On a welding robot's turret, one motor and a loop of cables stand up through an opening. This piece closes them in.

Datum: the centre of the turret's flat land, 180 × 240 mm with 22 mm corners.

- Six M5 threads in the land, at 83 mm to each side, and 85 mm ahead, 0 and 85 mm behind. A gasket 0.8 mm thick when squeezed lies on the land.
- Opening in the land: 138 × 200 mm.
- Motor: 130 mm square, centred 31 mm behind the datum, 84 mm high with its sockets.
- Cable loop: 154 mm high, from 46 to 89 mm ahead of the datum, up to 61 mm to the side.
- Cable mast, a steel strap that holds the loop: 121 mm high, from 65 to 69 mm ahead of the datum, up to 65 mm to the side.
- Spatter, grinding dust, splashes, and the odd knock from a tool or a boot.
- It comes off upward for service. 400 a year.

What lies underneath has two heights, 84 mm over the motor and 154 mm over the cables. A box of one height would waste room above the motor, so I give the hood a low part 104 mm high and a dome of 163 mm over the front 80 mm only.

A356 aluminium, sand-cast round a core, suits this shape at 400 a year and stands spatter and knocks that would mark a plastic cover. The walls are 5 mm, which leaves about 5 mm over the cable loop with the gasket in place. The sides are drafted 1.1° and the crown's edges well rounded, so that the pattern draws and splashes run off.

A 9 mm flange matches the land's outline and spreads the screws' load over the gasket. Only its underside is faced. The six 5.5 mm holes have shallow 12 mm spot faces, because the rough cast flange gives the screw heads no true seat. The hood is tumbled and painted.

The part in FreeCAD (millimetres):

```python
"""Hood. The origin is the centre of the flange's underside, 0.8 mm above the turret's land; ahead is -y."""

import math
import FreeCAD as App
import Part
from FreeCAD import Vector

STOCK = 3
DRAFT = 1.5
CLEAR = {3: 3.4, 4: 4.5, 5: 5.5, 6: 6.6, 8: 9, 10: 11, 16: 18}
DECK_W, DECK_L, DECK_R, HATCH_W, HATCH_L = 180, 240, 22, 138, 200  # the turret's land and the opening
HOOD_H, HOOD_FLANGE, COVER_WALL = 104, 9, 5
DOME_H, DOME_L = 163, 80  # the hood rises over the cable mast


def corners(w, h):
    return [(w / 2, h / 2), (-w / 2, h / 2), (-w / 2, -h / 2), (w / 2, -h / 2)]


def pair(apart):
    return [(-apart / 2, 0), (apart / 2, 0)]


HOOD_SPOTS = corners(166, 170) + pair(166)
HOOD_SEAT = 12, 2  # a counterbore


def slab(w, h, r, z):
    """The outline of a rectangle with round corners, at height z."""
    arcs = [
        Part.makeCircle(r, Vector(x, y, z), Vector(0, 0, 1), 90 * i, 90 * i + 90)
        for i, (x, y) in enumerate(corners(w - 2 * r, h - 2 * r))
    ]
    edges = []
    for arc, following in zip(arcs, arcs[1:] + arcs[:1]):
        edges += [arc, Part.makeLine(arc.Vertexes[-1].Point, following.Vertexes[0].Point)]
    return Part.Wire(edges)


def prism(w, h, r, z, height, taper):
    """A slab drawn up from z, its walls drafted inwards."""
    inset = height * math.tan(math.radians(taper))
    top = slab(w - 2 * inset, h - 2 * inset, r - inset, z + height)
    return Part.makeLoft([slab(w, h, r, z), top], True, True)


def hood_shell(w, l, r, less, edge):
    """A low part over the motor and a dome over the mast, both drafted; less: how far under the hood's crown."""
    low, high, step = HOOD_H - less, DOME_H - less, DOME_L - 0.6 * less - HATCH_L / 2 - 8
    points = [(-l, -STOCK), (l, -STOCK), (l, low), (step + 25, low), (step, high), (-l, high)]
    side_view = Part.makePolygon([Vector(-w, y, z) for y, z in points + points[:1]])
    side = Part.Face(side_view).extrude(Vector(2 * w, 0, 0))
    for y, z, radius in [(step + 25, low, 32 - edge), (step, high, edge)]:
        bend = [e for e in side.Edges if e.CenterOfMass.distanceToPoint(Vector(0, y, z)) < 0.01]
        side = side.makeFillet(radius, bend)

    shell = prism(w, l, r, -STOCK, DOME_H + 2 * STOCK, 1.1).common(side).removeSplitter()

    crown = []
    for face in shell.Faces:
        u0, u1, v0, v1 = face.ParameterRange
        if face.CenterOfMass.z > 0 and abs(face.normalAt((u0 + u1) / 2, (v0 + v1) / 2).z) > 0.1:
            crown.append(face)
    crown_edges = [e for face in crown for e in face.Edges]
    rim = [e for e in crown_edges if sum(e.isSame(other) for other in crown_edges) == 1]
    return shell.makeFillet(edge - 4, rim)


def hood_outside():
    w, l = HATCH_W + 4 + 2 * COVER_WALL, HATCH_L + 6 + 2 * COVER_WALL
    hood = hood_shell(w, l, 23, 0, 16)
    flange = prism(DECK_W, DECK_L, DECK_R, -STOCK, HOOD_FLANGE + STOCK, DRAFT)
    hood = hood.fuse(flange).removeSplitter()
    # the foot of the shell, on top of the flange
    foot = [
        e
        for e in hood.Edges
        if abs(e.CenterOfMass.z - HOOD_FLANGE) < 0.01
        and abs(e.BoundBox.ZLength) < 0.01
        and abs(e.CenterOfMass.x) < w / 2
        and abs(e.CenterOfMass.y) < l / 2
    ]
    return hood.makeFillet(2, foot)


def hood_core():
    return hood_shell(HATCH_W + 4, HATCH_L + 6, 18, COVER_WALL, 16 - COVER_WALL)


hood = hood_outside().cut(hood_core())

# the flange's underside
w, l = DECK_W + 2, DECK_L + 2
hood = hood.cut(Part.makeBox(w, l, 3 * STOCK, Vector(-w / 2, -l / 2, -3 * STOCK)))

# hood screws
seat_d, seat_depth = HOOD_SEAT
for x, y in HOOD_SPOTS:
    hole = Part.makeCylinder(CLEAR[5] / 2, HOOD_FLANGE, Vector(x, y, 0))
    seat = Part.makeCylinder(seat_d / 2, seat_depth, Vector(x, y, HOOD_FLANGE - seat_depth))
    hood = hood.cut(hole.fuse(seat).removeSplitter())

result = hood
Part.show(result)
```
